- Holds a pair of angular contact bearings down in an aluminium housing, round a ball screw.
- Datum: the upper face of the bearings. Their outer ring spans diameters 29 to 35 there; the inner ring, up to 24, turns.
- The screw, 20 across, passes through and turns at up to 4,500 rpm.
- The housing's bore above the bearings has an M42 × 1.5 thread and ends 8 above the datum.
- A flat rubber buffer, 48 outside and 24 inside, strikes the housing's end if the drive overruns its inward stroke.
- When it does, the screw pulls the bearings upward with 10 kN.
- Medium thread locker keeps it from working loose, yet it must come out again for service. Greased, indoors; 600 a year.

The ring must press on the outer race only, hold 10 kN and still unscrew. A threaded ring turned from C45 bar does this, blackened against rust.

Its bore is 26 mm: 1 mm clear of the turning inner race on each side, and 3 mm clear of the screw. The flat face covers the outer race, but for the 4% of it over which the spanner holes come through.

It is 8 mm long and so ends flush with the housing. The buffer then lands on one level surface. A 1 mm chamfer on the lower edge, which enters the housing first, leaves 7 mm of full thread. Left sharp, that edge could cross the thread in the softer aluminium. But for the chamfer the ring is the same either way up, so take care to screw it in chamfer first. The flat face still reaches 40 mm across, past the race's 35. Counting only half the thread's cylinder, the pull makes 10,000 / (π × 42 × 7 / 2) = 22 MPa in the aluminium.

A hexagon or collar would stand in the buffer's way. Two 3 mm holes on a 33 mm circle take a pin spanner instead, with 2 mm of steel left toward the bore and as much toward the thread's root. A few drops of thread locker are enough: a full coat on so wide a thread could break the pins before it lets go.

The part in CadQuery (millimetres):

```python
"""Bearing ring."""

import cadquery as cq

RING_D = 42
RING_BORE = 26
RING_L = 8
SPANNER_HOLES = (33, 3)

result = (
    cq.Workplane("XY")
    .circle(RING_D / 2)
    .extrude(RING_L)
    .faces("<Z")
    .edges()
    .chamfer(1)  # the chamfered edge enters the housing first
    .cut(cq.Workplane("XY").circle(RING_BORE / 2).extrude(RING_L))
    .cut(
        cq.Workplane("XY")
        .polarArray(SPANNER_HOLES[0] / 2, 0, 360, 2)
        .circle(SPANNER_HOLES[1] / 2)
        .extrude(RING_L)
    )  # for a pin spanner
)
```
